A welded stand carries a 950 kg robot, and this part closes its top. Measured from the centre, the robot's base has four pads, each within a 138 mm square centred at (±229, ±229). Its eight M20 screws stand at (±272, ±207) and (±207, ±272) and reach 23.5 mm below the pads. Two 12 × 32 mm dowels at (276, 176) and (−276, −176) must project by half their length. Below are four 127 mm square tube legs centred at (±322, ±322), joined by 76 mm wide rails centred 334 mm out. The robot tips the joint with up to 20 kN m. The stand, about 280 kg, is lifted from its top by crane. It works indoors in oily dust; 300 are needed a year.

The plate has to give the robot a flat, located seat on a frame that welding distorts. It is 25.4 mm mild steel, plasma-cut to 800 mm square with 25 mm cut corners, which welds readily to the legs' sides and round their outer corners. There each tube is rounded to 12.7 mm, and the plate leaves a ledge of 8 mm for the weld. With corners cut by 50 mm, the tube would stand 9.6 mm out past the plate, with no ledge and a 3 mm gap into the leg.

After welding, four seats of 150 mm square are milled 1 mm deep, so only the areas under the pads need to be flat. The same set-up taps the eight M20 holes through and reams the dowel holes 0.03 mm tight. The robot swings round, so it can tip straight away from any screw, 342 mm from the centre. Under 20 kN m that screw takes 20,000,000 × 342 / 467,000 = 14.6 kN, in 23.5 mm of thread.

Four M16 threads at (±355, ±355) take eye bolts. They open into the hollow legs, so a bolt meets nothing below. The 300 mm hole removes 14 kg from the middle, where nothing bears. Four 8 mm holes on a 440 mm circle hold the work on the mill.

The model, in CadQuery:

```python
"""Pedestal top."""

import cadquery as cq

TIGHT = 0.03
FLAT_CORNER = 10
DOWELS = {4: 10, 8: 16, 12: 32}  # ISO 2338: d, length


def four(u, v):
    return [(u, v), (-u, v), (-u, -v), (u, -v)]


def dowel_seat(d):
    """Reamed holes into which dowels are pressed by half their length."""
    size, depth = d - TIGHT, DOWELS[d] / 2
    r, floor = round(size - 0.3, 1) / 2, -depth - 1
    return (
        cq.Workplane("XZ")
        .polyline([(0, 0), (size / 2, 0), (size / 2, -depth), (r, -depth), (r, floor), (0, floor - 0.6 * r)])
        .close()
        .revolve(360, (0, 0, 0), (0, 1, 0))
    )


TOP_W, TOP_T, TOP_CORNER, TOP_HOLE = 800, 25.4, 25, 300  # the cut corners leave a ledge for the weld round each leg
TOP_SKIM, SEAT_W = 1, 150  # the four seats of the base are milled into the top after welding
TOP_EYES = four(355, 355)  # threads for the eye bolts by which the pedestal is lifted
SOLE = 298
SOLE_PAD = 160
BASE_BOLTS = four(272, 207) + four(207, 272)
BASE_SEATS, BASE_DOWELS = four((SOLE + SOLE_PAD) / 2, (SOLE + SOLE_PAD) / 2), [(276, 176), (-276, -176)]

top = (
    cq.Workplane("XY")
    .rect(TOP_W, TOP_W)
    .extrude(TOP_T)
    .edges("|Z")
    .chamfer(TOP_CORNER)
    .faces(">Z")
    .workplane(origin=(0, 0, 0))
    .hole(TOP_HOLE)
)

# they hold it on the mill
top = top.faces(">Z").workplane(origin=(0, 0, 0)).polarArray(440 / 2, 0, 360, 4).hole(8)

seats = (
    cq.Workplane("XY", origin=(0, 0, TOP_T - TOP_SKIM))
    .pushPoints(BASE_SEATS)
    .rect(SEAT_W, SEAT_W)
    .extrude(TOP_SKIM)
    .edges("|Z")
    .fillet(FLAT_CORNER)
)
top = top.cut(seats)

top = top.faces(">Z").workplane(origin=(0, 0, 0)).pushPoints(BASE_BOLTS).hole(20)
for x, y in BASE_DOWELS:
    top = top.cut(dowel_seat(12).translate((x, y, TOP_T - TOP_SKIM)))
top = top.faces(">Z").workplane(origin=(0, 0, 0)).pushPoints(TOP_EYES).hole(16)

result = top
```
